The mesh dirt bag of a suction pool cleaner needs a firm mouth by which it is sealed in place and lifted out. Heights are from the top of a round upstand on the base plate, 61.2 in inner and 63.2 in outer radius. A basket's shelf comes down to 1.5 above it, reaching inward to radius 54. The bag is a cone of mesh 0.5 thick that starts at 1.5 and leans inward at 23°; its mouth has two half-rounds of radius 49 with 8 mm straights between, and it is to be sewn on. Sand of 0.25 mm must not get past. It works in chlorinated water; 40,000 a year.

A needle has to go through this part, so I choose polypropylene, which is tough enough to be stitched without cracking, and injection-mould it.

Three rings do the three jobs. A flat flange, 1.5 mm thick, fills the gap between upstand and shelf and is the seal against sand. It ends at a radius of 62.95, just inside the upstand's outer edge. Below it a skirt 3 mm deep drops into the upstand and centres the bag. It has a radius of 60.7, so it has half a millimetre all round and goes in easily with dirt about; its lower edge tapers in as a lead.

Above the flange stands a band for the stitches, only 0.9 mm thick and about 7 mm high. It follows the bag's shape, straights included, and leans in at the same 23°, so the mesh lies flat on it.

CAD program (CadQuery, mm):

```python
"""Bag hoop. A thin band takes the stitches of the bag's mouth. Its flange lies on the plate's upstand, in which a skirt centres it with half a millimetre to spare. Here z is measured up from the pool's floor, so the upstand's top is at HOOP_Z, 16.7."""

import math
import cadquery as cq

LEAD_IN = 0.6
PLAY = 0.25  # between moulded pieces that move
FOOT_Z = 12
UPSTAND_R = 63.2
UPSTAND_T = 2
BAYONET_LIFT = 0.15
BAYONET_T = 2.2
BASKET_FOOT_R = 56
BASKET_TOP_R = 23.5
BASKET_TOP_Z = 97
SHELF_T = 2.8
STAVE_DEPTH = 3.5
MESH_T, BAG_PLAY, SEAM_LAP = 0.5, 0.5, 8
HOOP_T, HOOP_SKIRT, SEWING_T = 1.5, 3, 0.9


def cos(angle):
    return math.cos(math.radians(angle))


BASKET_Z = FOOT_Z + BAYONET_LIFT
BAYONET_Z = BASKET_Z + BAYONET_T + BAYONET_LIFT  # the underside of the plate's lugs
HOOP_Z = BAYONET_Z + BAYONET_T
SHELF_Z = HOOP_Z + HOOP_T
BASKET_SLOPE = (BASKET_FOOT_R - BASKET_TOP_R) / (BASKET_TOP_Z - SHELF_Z - SHELF_T)
BAG_LEAN = math.degrees(math.atan(BASKET_SLOPE))


def cage_r(z, inset=STAVE_DEPTH / 2):
    """The radius of the basket's cone at the height z, so far inside its outer face."""
    return BASKET_TOP_R + (BASKET_TOP_Z - z) * BASKET_SLOPE - inset


def bag_r(z, inset=0):
    """The radius of the bag's two round sides at the height z, so far inside their outer face."""
    return cage_r(z, STAVE_DEPTH + BAG_PLAY) - SEAM_LAP / 2 - inset / cos(BAG_LEAN)


def bag_cone(low, high, inset, straight=SEAM_LAP):
    """Two half cones, with flat sides of the length straight between them."""
    low_d, high_d = 2 * bag_r(low, inset), 2 * bag_r(high, inset)
    return (
        cq.Workplane("XY", origin=(0, 0, low))
        .slot2D(straight + low_d, low_d, 90)
        .workplane(offset=high - low)
        .slot2D(straight + high_d, high_d, 90)
        .loft(ruled=True)
    )


skirt_r, low, high = UPSTAND_R - UPSTAND_T - 2 * PLAY, HOOP_Z - HOOP_SKIRT, SHELF_Z + SEAM_LAP * cos(BAG_LEAN)
hoop = (
    cq.Workplane("XZ")
    .polyline([
        (0, HOOP_Z),
        (skirt_r - HOOP_T, HOOP_Z),
        (skirt_r - HOOP_T + 0.1, low),
        (skirt_r - LEAD_IN, low),
        (skirt_r, HOOP_Z),
        (UPSTAND_R - PLAY, HOOP_Z),
        (UPSTAND_R - PLAY, SHELF_Z),
        (0, SHELF_Z),
    ])
    .close()
    .revolve(360, (0, 0, 0), (0, 1, 0))
    .union(bag_cone(SHELF_Z, high, 1.5 * MESH_T))
    .cut(bag_cone(HOOP_Z, high, 1.5 * MESH_T + SEWING_T))
)

result = hoop
```
